The vacuum chamber of a carton gripper is closed by a flat lid that screws down metal to metal, and the joint must hold 0.6 bar below ambient. A groove, 6 mm wide and 1.2 mm deep, runs round the chamber's rim; its middle line is a rectangle of 214 × 184 mm with corners of 17 mm radius. The lid comes off now and then for cleaning, in dusty halls at 5 to 40 °C, and about 1,000 seals are needed a year, one for each new gripper.

Since the lid lands on metal, the groove's depth alone sets the squeeze. A strip 1.5 mm thick in 1.2 mm is pressed by 0.3 mm, or 20%, which seals without needing much force from the screws.

Rubber does not shrink when squeezed; it spreads, so it needs room. The strip is 4 mm wide in the 6 mm groove: 6.0 mm² of rubber in 7.2 mm² of space. It follows the groove's middle line with 1 mm free on each side, so it drops in without stretching.

The seal is one closed ring, with no joint to leak. It is cut flat from NBR sheet in one stroke of a steel-rule die. Such a die is cheap and lasts for many thousands of strokes, so it serves well for 1,000 a year; a moulding tool would cost far more, and a flat strip gains nothing from it.

The part in build123d (millimetres):

```python
"""Gripper gasket."""

import math
from types import SimpleNamespace as Sizes
from build123d import *

def corners(width, height):
    return [(sx * width / 2, sy * height / 2) for sx, sy in ((1, 1), (-1, 1), (-1, -1), (1, -1))]


GASKET = Sizes(line=(214, 184), corner=17, wide=4, thick=1.5, groove=6, deep=1.2)  # the lid seats on metal


def outline(points):
    """A sketch through corners (u, v) or (u, v, radius)."""
    way = 1 if sum(a[0] * b[1] - a[1] * b[0] for a, b in zip(points, [*points[1:], points[0]])) > 0 else -1
    with BuildSketch() as sketch:
        with BuildLine():
            Polyline(*[p[:2] for p in points[::way]], close=True)
        make_face()
        for u, v, radius in (p for p in points if len(p) > 2 and p[2]):
            fillet(sketch.vertices().sort_by_distance((u, v, 0))[0], radius)
    return sketch.sketch.face()


def rounded(width, height, radius, u=0.0, v=0.0):
    return outline([(u + a, v + b, radius) for a, b in corners(width, height)])


def pad(sketch, plane, high, mode=Mode.ADD, taper=0.0):
    """Extrudes a sketch from the plane, along its normal or against it."""
    return extrude(plane * sketch, amount=abs(high), dir=plane.z_dir * math.copysign(1, high), taper=taper, mode=mode)


def gasket_band(wide):
    outer, inner = [rounded(GASKET.line[0] + w, GASKET.line[1] + w, GASKET.corner + w / 2) for w in (wide, -wide)]
    return outer - inner


with BuildPart() as gasket:
    pad(gasket_band(GASKET.wide), Plane.XY, GASKET.thick)

result = gasket.part
```
